Suction cups on a hand-set gripper slide along this rail and are clamped where the user wants them. Positions run from its middle, y = 0.

- One clamp 16 mm wide holds the rail at y = 0. Two more, also 16 mm wide, carry the cups and must reach every centre from 25 to 75 mm on either side.
- All clamps have 12.05 mm bores and squeeze with about 1,900 N. They are reset often.
- Users read each cup clamp's position at its inner edge, to 2 mm.
- A rubber cap covers 5.5 mm of each end and adds 3.5 mm beyond it. Caps included, the rail may take up 210 mm.
- Each cup pulls with up to 10.6 N across the rail.
- Low mass matters, since a robot carries it.
- 600 pieces a year.

Polished 304 tube, 12 mm across with a 0.6 mm wall, fits the clamps as bought, so only cutting, chamfering and engraving remain. The hard-drawn steel resists scoring by clamps that are often moved, and the tube weighs about 31 g, against 55 g for solid aluminium rod.

A clamp centred at 75 mm ends at 83, and the cap needs 5.5 mm more. A length of 180 mm covers that with 1.5 mm to spare at each end.

Two scales run outward from 17 mm, where the inner edge of a clamp lies when its centre is at 25. They have a line every 2 mm and a longer one every 10, up to 50. The lines are only 0.15 mm deep, which leaves 0.45 mm of wall. Even if they ran all round, the cup's pull would cause about 14 MPa at the first one. The 0.3 mm end chamfers help the tube into clamps and caps.

The part in CadQuery (millimetres):

```python
"""Side tube, drawn along X from its middle: the brief's y is x here."""

import cadquery as cq

TUBE_D = 12  # polished stock tube, h9, used as drawn
TUBE_WALL, TUBE_CHAMFER = 0.6, 0.3
SIDE_TUBE_L = 180
SIDE_ZERO, SIDE_SCALE = 17, 50  # cup pitch 50 to 150
TICK_STEP, LONG_TICK_STEP = 2, 10
TICK_ARC, LONG_TICK_ARC = 24, 40
TICK_DEPTH = 0.15
SIDES = {"right": 1, "left": -1}


def tick(arc):
    """One V-shaped line of a scale, across the top of a tube that lies along X."""
    root = TUBE_D / 2 - TICK_DEPTH
    return (
        cq.Workplane("XZ")
        .polyline([(0, root), (2 * TICK_DEPTH, root + 2 * TICK_DEPTH), (-2 * TICK_DEPTH, root + 2 * TICK_DEPTH)])
        .close()
        .revolve(arc, (0, 0), (1, 0))
        .rotate((0, 0, 0), (1, 0, 0), -arc / 2)
    )


length = SIDE_TUBE_L
zero = SIDE_ZERO
span = SIDE_SCALE

tube = (
    cq.Workplane("YZ")
    .circle(TUBE_D / 2)
    .extrude(length / 2, both=True)
    .edges("%CIRCLE")
    .chamfer(TUBE_CHAMFER)
    .faces(">X")
    .workplane(origin=(0, 0, 0))
    .hole(TUBE_D - 2 * TUBE_WALL)
)
for step, arc in ((LONG_TICK_STEP, LONG_TICK_ARC), (TICK_STEP, TICK_ARC)):
    readings = [r for r in range(0, span + 1, step) if step == LONG_TICK_STEP or r % LONG_TICK_STEP]
    groove = tick(arc).val()
    ticks = (
        cq.Workplane("XY")
        .pushPoints([(side * (zero + r), 0) for side in SIDES.values() for r in readings])
        .eachpoint(lambda loc: groove.moved(loc))
    )
    tube = tube.cut(ticks)

result = tube
```
